Design the body that swings in a welding robot's fork and turns the tool. Its datum is the point where the swing axis crosses the vertical tool axis. The fork's faces are 47 mm to the right and 62 mm to the left. A 30 mm torch hose passes from rear to front between the two sides, against a 6 mm wear liner on the right. The swing reducer's 50 mm output, six M4 on a 36 mm circle, ends 43 mm to the right; on the left comes a stub axle with a 26 mm spigot and five M4 screws on a 38 mm circle. Below, a tool reducer 80 mm across has its lower flange face at 108 mm. A 40 mm square motor, 94 mm long, drives it through two gears with 32 mm centres that run in grease. An 8 mm gear plate below carries the reducer and closes the gear room, on six M4 screws and a 4 mm dowel. Torque peaks at 54 N m in swing and 33 N m at the tool. We make 300 a year.

Hose, motor and gears must share 109 mm of width, so the body is a U with unequal ears. The right ear is a plain 10 mm wall. The left one is 54 mm thick and hollow, and the motor stands in it. Between them is a 41 mm gap, or 35 mm with the liner, for a 30 mm hose. Across the ears the body is 105 mm wide and clears the fork by 2 mm on each side.

This much hollow shape calls for a cored sand casting; I use A356 to keep the arm's end light. The reducer's 80 mm seat and the motor's pilot are both bored from below in this one piece, so machining alone fixes the gears' 32 mm centres. A 6 mm floor between motor and gears holds the grease.

The motor well is 98 mm deep, which takes the motor and a thin gasket. The swing reducer's screws sit deep in the gap, so six 4.2 mm holes through the left ear let a driver reach them before the motor and the stub axle go in.

CAD program (build123d, mm):

```python
"""Wrist."""

import math
from collections import namedtuple
from functools import cache
from build123d import *

STOCK, DRAFT, LEAD_IN = 3, 1.5, 0.6  # machining stock on castings; their draft; chamfer at the mouth of a seat
PITCH = {3: 0.5, 4: 0.7, 5: 0.8, 6: 1, 8: 1.25, 10: 1.5, 12: 1.75, 16: 2, 32: 1.5, 36: 1.5}  # M32 and M36 are the fine threads of glands
CLEAR = {3: 3.4, 4: 4.5, 5: 5.5, 6: 6.6, 8: 9, 10: 11, 12: 13.5, 16: 18}
GROOVE_WIDE = 2.8


def polar(r, angle, at=(0, 0)):
    return at[0] + r * math.cos(math.radians(angle)), at[1] + r * math.sin(math.radians(angle))


def ring(d, count, start=0, at=(0, 0)):
    """A bolt circle."""
    return [polar(d / 2, start + 360 * k / count, at) for k in range(count)]


def grid(us, vs):
    return [(u, v) for u in us for v in vs]


def rect(u0, u1, v0, v1, r=0):
    return [(u0, v0, r), (u1, v0, r), (u1, v1, r), (u0, v1, r)]


def square(side, r=0, at=(0, 0)):
    return rect(at[0] - side / 2, at[0] + side / 2, at[1] - side / 2, at[1] + side / 2, r)


def swung(corners, angle, at=(0, 0)):
    """Corners turned about the origin, then shifted."""
    return [(*polar(math.hypot(u, v), math.degrees(math.atan2(v, u)) + angle, at), *r) for u, v, *r in corners]


Servo = namedtuple("Servo", "flange pilot pilot_h circle screw plate stack brake length cap shaft shaft_l key")
S40 = Servo(40, 30, 2.5, 46, 4, 7, 48, 76, 94, 38, 8, 25, 3)
Cycloidal = namedtuple("Cycloidal", "d flange circle bolts bolt spigot deep out proud out_circle out_bolts out_bolt")
RV1 = Cycloidal(222, 20, 204, 12, 8, 182, 25, 176, 43, 140, 8, 10)
RV2 = Cycloidal(183, 15, 168, 12, 8, 153, 35, 130, 32, 100, 10, 10)
RV3 = Cycloidal(133, 14, 123, 16, 5, 113, 32, 94, 29, 68, 8, 8)
Wave = namedtuple("Wave", "d flange circle bolts bolt spigot deep out proud out_circle out_bolts out_bolt")
SW4 = Wave(142, 14, 131, 8, 5, 115, 17, 112, 29, 92, 8, 6)
SW5 = Wave(80, 8, 71, 6, 4, 60, 7, 50, 12, 36, 6, 4)
SW6 = SW5._replace(out_circle=38, out_bolts=12)  # both are size 17
Pin = namedtuple("Pin", "d length points")  # ISO 2338 m6 in H7, half its length in each piece; those of SW5 and SW6 are pressed in 1.5 mm deeper, and SW5's then clears the fork as the wrist goes in
OUT_PIN = {RV1: Pin(10, 20, [(70, 0)]), RV2: Pin(8, 20, [(50, 0)]), RV3: Pin(8, 20, [(34, 0)]), SW4: Pin(6, 12, [(46, 0)]), SW5: Pin(4, 10, [(18, 0)]), SW6: Pin(3, 8, [(20, 0)])}
PLATE6_PIN = Pin(4, 10, [(42, 26)])
Gear = namedtuple("Gear", "module teeth width thin", defaults=(0.12,))  # thin: what comes off each tooth for backlash
J6_GEAR = Gear(1, 32, 8)  # both wheels of the pair


def centres(a, b):
    return a.module * (a.teeth + b.teeth) / 2


def out_holes(unit, at=(0, 0)):
    return ring(unit.out_circle, unit.out_bolts, 180 / unit.out_bolts, at)


def motor_holes(motor, at=(0, 0), turn=0):
    return ring(motor.circle, 4, 45 + turn, at)


STUB_SPIGOT = 26
STUB_SCREWS = ring(38, 6)[1:]
J5_ZERO = (0, -45)  # with the tool axis square to the forearm a 4 mm pin passes the left tine into the wrist
EAR_FAR, EAR_NEAR, EAR_R, EAR_TOP, SADDLE = (-45, -35), (6, 60), 44, 42, -52
WAIST_R = 39
CASE_R = 46
CASE_TOP = -88
CASE_LOW = -108
GEARBOX_HALF = 31
J6_MOTOR = (centres(J6_GEAR, J6_GEAR), 0)
J6_PAD = -56
J6_CEILING = -62
RIB_WAYS, RIB_R, J6_SEAT_DEEP = (60, 135, 225, 300), 6, 13  # a rib for each screw round the case; the reducer's flange is piloted in the wrist
PLATE6_SCREWS = [polar(CASE_R, way) for way in RIB_WAYS] + [(53, -25.5), (53, 25.5)]
TOWER_Y = (-29, 40)
CAP_SCREWS = grid((9.7, 54.3), (-25.3, 36.3))
TOWER_WALL = 7
WELL6 = rect(9.5, EAR_NEAR[1] - TOWER_WALL, TOWER_Y[0] + 4, TOWER_Y[1] - 4, 10.5)  # the motor, and behind it a bay for its plugs
LINER_SCREWS = [(-30, 12), (-32, -10), (-20, -33), (0, 32), (20, -33), (30, 12)]
PLUG_Z, PLUG_SEAT_D, PLUG_SUNK = -77, 16, 1  # the grease plug's head lies in a spot face, so that it passes the left tine
WAY = {"X": Vector(1, 0, 0), "Y": Vector(0, 1, 0), "Z": Vector(0, 0, 1)}
CUT = Mode.SUBTRACT


def spot(axis, level, u, v):
    """A point at that level along an axis; u and v are the other two coordinates, in the order x, y, z."""
    return Vector({"X": (level, u, v), "Y": (u, level, v), "Z": (u, v, level)}[axis[-1]])


def rim(corners, place):
    """A closed wire through corners (u, v, radius)."""
    points, bends, edges = [Vector(*c[:2]) for c in corners], [], []
    for k, corner in enumerate(corners):
        p, r = points[k], corner[2] if len(corner) > 2 else 0
        a, b = (points[k - 1] - p).normalized(), (points[(k + 1) % len(points)] - p).normalized()
        half = math.radians(a.get_angle(b)) / 2
        bends.append([p + a * (r / math.tan(half)), p + (a + b).normalized() * (r / math.sin(half) - r), p + b * (r / math.tan(half))] if r else [p])
    for bend, after in zip(bends, bends[1:] + bends[:1]):
        if len(bend) > 1:
            edges.append(Edge.make_three_point_arc(*(place(p.X, p.Y) for p in bend)))
        if (after[0] - bend[-1]).length > 1e-6:
            edges.append(Edge.make_line(place(bend[-1].X, bend[-1].Y), place(after[0].X, after[0].Y)))
    return Wire(edges)


def sketch(axis, level, corners):
    return Face(rim(corners, lambda u, v: spot(axis, level, u, v)))


def inset(corners, by):
    """The same outline, that much smaller all round."""
    points = [Vector(*c[:2]) for c in corners]
    hand = math.copysign(1, sum(a.cross(b).Z for a, b in zip(points, points[1:] + points[:1])))
    out = []
    for k, corner in enumerate(corners):
        a, b = (points[k] - points[k - 1]).normalized(), (points[(k + 1) % len(points)] - points[k]).normalized()
        p = points[k] + Vector(-a.Y - b.Y, a.X + b.X) * (hand * by / (1 + a.dot(b)))
        r = corner[2] if len(corner) > 2 else 0
        out.append((p.X, p.Y, max(r - by * hand * math.copysign(1, a.cross(b).Z), 0.5) if r else 0))
    return out


def prism(axis, corners, start, end, mode=Mode.ADD):
    """Extrudes an outline from one level to another."""
    return extrude(sketch(axis, start, corners), end - start, dir=WAY[axis], mode=mode)


def lathe(axis, profile, at=(0, 0), mode=Mode.ADD):
    """Revolves a profile of (radius, level, corner radius)."""
    return revolve(Face(rim(profile, lambda r, level: spot(axis, level, at[0] - r, at[1]))), Axis(spot(axis, 0, *at), WAY[axis]), mode=mode)


def rods(axis, d, start, end, points=((0, 0),), mode=Mode.ADD):
    """Round bosses, or with CUT round holes, from one level to another."""
    return extrude([Face(Wire.make_circle(d / 2, Plane(spot(axis, start, *p), z_dir=WAY[axis]))) for p in points], end - start, dir=WAY[axis], mode=mode)


def drafted(axis, corners, parting, ends, edge=0, mode=Mode.ADD):
    """A cast block: its outline at the parting, drawn in by the draft toward its one or two ends, whose edges are rounded."""
    levels = sorted({parting, *ends})
    solid = Solid.make_loft([sketch(axis, z, inset(corners, abs(z - parting) * math.tan(math.radians(DRAFT)))).outer_wire() for z in levels], ruled=True)
    if edge:
        solid = solid.fillet(edge, [e for z in ends for e in solid.edges().filter_by_position(Axis((0, 0, 0), WAY[axis]), z - 0.01, z + 0.01)])
    add(solid, mode=mode)


def stepped(*steps):
    """A profile from (diameter, from, to) along the outside and back along the inside."""
    points = [(d / 2, z) for d, a, b in steps for z in (a, b)]
    return [p for k, p in enumerate(points) if p != points[k - 1]]


Feature = namedtuple("Feature", "kind name side level depth shape d over cored point lead", defaults=(0, 0, 0, 0, (LEAD_IN, 45)))


def faced(name, side, level, corners, over=STOCK):
    return Feature("face", name, side, level, 0, corners, 0, over)


def pocket(name, side, level, depth, corners, over=0):
    return Feature("pocket", name, side, level, depth, corners, 0, over)


def recess(name, side, level, depth, d, points=((0, 0),), over=0, cored=0):
    return Feature("recess", name, side, level, depth, points, d, over, cored)


def bored(name, side, level, depth, d, at=(0, 0), cored=0, lead=(LEAD_IN, 45)):
    """An H7 seat with its lead-in."""
    return Feature("seat", name, side, level, depth, [at], d, 0, cored, lead=lead)


def drilled(name, side, level, depth, d, points, over=0):
    return Feature("drill", name, side, level, depth, points, d, over)


def tapped(name, side, level, depth, m, points, through=False, over=0):
    return Feature("tap through" if through else "tap", name, side, level, depth, points, m, over)


def reamed(name, side, level, depth, d, points, pointed=False):
    return Feature("ream", name, side, level, depth, points, d, point=0.3 * d * pointed)


def doweled(side, level, pin, depth=0, pointed=False):
    """The hole of a dowel; without a depth, the one that it is pressed home in."""
    return reamed("dowel holes", side, level, depth or pin.length / 2, pin.d, pin.points, pointed)


def cutters(f):
    """The room that a feature takes."""
    axis, out, aside = f.side[1], 1 if f.side[0] == "+" else -1, Mode.PRIVATE
    top, floor = f.level + out * f.over, f.level - out * f.depth
    if f.kind in ("face", "pad", "pocket"):
        return [prism(axis, f.shape, floor, top + out * 0.5 * (f.kind == "face"), aside)]
    if f.kind == "contour":
        return [extrude(Face(sketch(axis, floor, square(2000)).outer_wire(), [sketch(axis, floor, f.shape).outer_wire()]), top - floor, dir=WAY[axis], mode=aside)]
    if f.kind == "back face":
        return [lathe(axis, stepped((f.cored + 10, floor, top), (f.d, top, floor)), f.shape[0], aside)]
    if f.kind == "seat":
        wide, angle = f.lead
        return [lathe(axis, [(0, top), (f.d / 2 + wide, top), (f.d / 2, top - out * wide / math.tan(math.radians(angle))), (f.d / 2, floor), (0, floor)], f.shape[0], aside)]
    if f.kind == "groove":
        return [lathe(axis, stepped((f.d + GROOVE_WIDE, floor, top), (f.d - GROOVE_WIDE, top, floor)), f.shape[0], aside)]
    if f.kind.endswith("slot"):
        (u0, v0), (u1, v1) = f.shape
        outline = rect(-f.d / 2, math.dist(*f.shape) + f.d / 2, -f.d / 2, f.d / 2, f.d / 2)
        return [prism(axis, swung(outline, math.degrees(math.atan2(v1 - v0, u1 - u0)), (u0, v0)), floor, top, aside)]
    if f.kind == "ream":
        pilot, end = f.d / 2 - 0.1, floor - out * 0.5
        return [lathe(axis, [(0, top), (f.d / 2, top), (f.d / 2, floor), (pilot, floor), (pilot, end), (0, end - out * f.point)], at, aside) for at in f.shape]
    drill = [rods(axis, f.d - PITCH[f.d], floor - out * 2 * PITCH[f.d], floor, f.shape, aside)] if f.kind == "tap" else []
    return [rods(axis, f.d, floor, top, f.shape, aside), *drill]


def machine(features):
    """Cuts machined features from the piece that is being built: the faces first, then the rest."""
    for batch in [*([f] for f in features if f.kind == "face"), [f for f in features if f.kind != "face"]]:
        add([solid for f in batch for cut in cutters(f) for solid in cut.solids()], mode=CUT)


@cache
def wrist_body():
    low, top = CASE_LOW - STOCK, EAR_TOP + STOCK
    with BuildPart() as p:
        drafted("Y", rect(EAR_NEAR[0] - 2.5, EAR_NEAR[1] + STOCK, SADDLE - 10, top, 3), 0, TOWER_Y)
        prism("X", [(-EAR_R, top, 42), (-EAR_R, -24, 50), (-GEARBOX_HALF - 1, SADDLE - 10), (GEARBOX_HALF + 1, SADDLE - 10), (EAR_R, -24, 50), (EAR_R, top, 42)], EAR_FAR[0] - STOCK, EAR_FAR[1] + 2)
        lathe("Z", [(0, SADDLE + 2), (WAIST_R + 3, SADDLE + 2, 3), (WAIST_R + 3, -64), (WAIST_R, -67), (WAIST_R + 3, -70), (WAIST_R + 3, -76), (WAIST_R, -79), (WAIST_R + 3, -82),
                    (WAIST_R + 3, CASE_TOP + 1), (CASE_R, CASE_TOP, 2), (CASE_R, low), (0, low)])
        prism("Z", rect(10, EAR_NEAR[1] + STOCK, -GEARBOX_HALF, GEARBOX_HALF, 5), low, SADDLE)
        for at in PLATE6_SCREWS[:len(RIB_WAYS)]:
            lathe("Z", [(0, low), (RIB_R, low), (RIB_R, CASE_TOP - 2.5, 3), (0, CASE_TOP - 2.5)], at)
    return p.part


@cache
def wrist_room():
    with BuildPart() as p:
        prism("Z", inset(WELL6, 2), J6_PAD + STOCK, EAR_TOP + 20)
        prism("Z", rect(-20, J6_MOTOR[0] + 20, -20, 20, 6), CASE_LOW - 20, J6_CEILING - STOCK)
        lathe("Z", [(0, CASE_LOW - 20), (SW6.d / 2 - STOCK, CASE_LOW - 20), (SW6.d / 2 - STOCK, -98), (30, -98), (30, -82), (0, -82)])
        rods("Z", 24, J6_CEILING - 5, J6_PAD + 5, [J6_MOTOR])
    return p.part


WRIST_FEATURES = [
    faced("underside", "-Z", CASE_LOW, rect(-50, 66, -50, 50)),
    bored("J6 reducer seat", "-Z", CASE_LOW, J6_SEAT_DEEP, SW6.d, cored=58),
    pocket("gear well", "-Z", CASE_LOW, J6_CEILING - CASE_LOW, rect(-22, J6_MOTOR[0] + 22, -21.5, 21.5, 6.5)),
    bored("J6 motor pilot", "-Z", J6_CEILING, J6_PAD - J6_CEILING + 1, S40.pilot, J6_MOTOR, cored=24),
    drilled("J6 motor screws", "-Z", J6_CEILING, J6_PAD - J6_CEILING + STOCK, CLEAR[4], motor_holes(S40, J6_MOTOR)[::2]),
    tapped("gear plate screws", "-Z", CASE_LOW, 10, 4, PLATE6_SCREWS),
    doweled("-Z", CASE_LOW, PLATE6_PIN, 6),
    faced("top of the ears", "+Z", EAR_TOP, rect(-52, 66, -48, 48)),
    pocket("hose gap", "+Z", EAR_TOP, EAR_TOP - SADDLE, rect(EAR_FAR[1], EAR_NEAR[0], -58, 58, 10.5)),
    pocket("motor well", "+Z", EAR_TOP, EAR_TOP - J6_PAD, WELL6),
    tapped("cap screws", "+Z", EAR_TOP, 8, 3, CAP_SCREWS),
    faced("left face", "+X", EAR_NEAR[1], rect(-48, 48, CASE_LOW - 2, EAR_TOP + 2)),
    bored("stub pilot", "+X", EAR_NEAR[1], TOWER_WALL + 1, STUB_SPIGOT),
    pocket("way of the leads", "+X", EAR_NEAR[1], 14, rect(0, 33, -5.6, 5.6, 4.5)),
    reamed("zero hole", "+X", EAR_NEAR[1], 4, 4, [J5_ZERO]),
    drilled("driver holes", "+X", EAR_NEAR[1], EAR_NEAR[1] - EAR_NEAR[0], 4.2, out_holes(SW5)),
    tapped("stub screws", "+X", EAR_NEAR[1], TOWER_WALL + 2, 4, STUB_SCREWS, through=True),
    recess("grease plug seat", "+X", EAR_NEAR[1], PLUG_SUNK, PLUG_SEAT_D, [(0, PLUG_Z)]),
    tapped("grease plug", "+X", EAR_NEAR[1] - PLUG_SUNK, 7 - PLUG_SUNK, 10, [(0, PLUG_Z)], through=True),
    pocket("right face", "-X", EAR_FAR[0], 0, rect(-58, 58, -68, 56, 10.5), STOCK + 1),
    bored("J5 output seat", "-X", EAR_FAR[0], 2, SW5.out),
    drilled("J5 output screws", "-X", EAR_FAR[0] + 2, 8, CLEAR[SW5.out_bolt], out_holes(SW5)),
    doweled("-X", EAR_FAR[0] + 2, OUT_PIN[SW5], 9),
    recess("liner screw pockets", "-X", EAR_FAR[0], 4, 6.5, LINER_SCREWS),
    drilled("liner screws", "-X", EAR_FAR[0] + 4, EAR_FAR[1] - EAR_FAR[0] - 4, CLEAR[3], LINER_SCREWS)]

with BuildPart() as p:
    add(wrist_body())
    add(wrist_room(), mode=CUT)
    machine(WRIST_FEATURES)

result = p.part
```
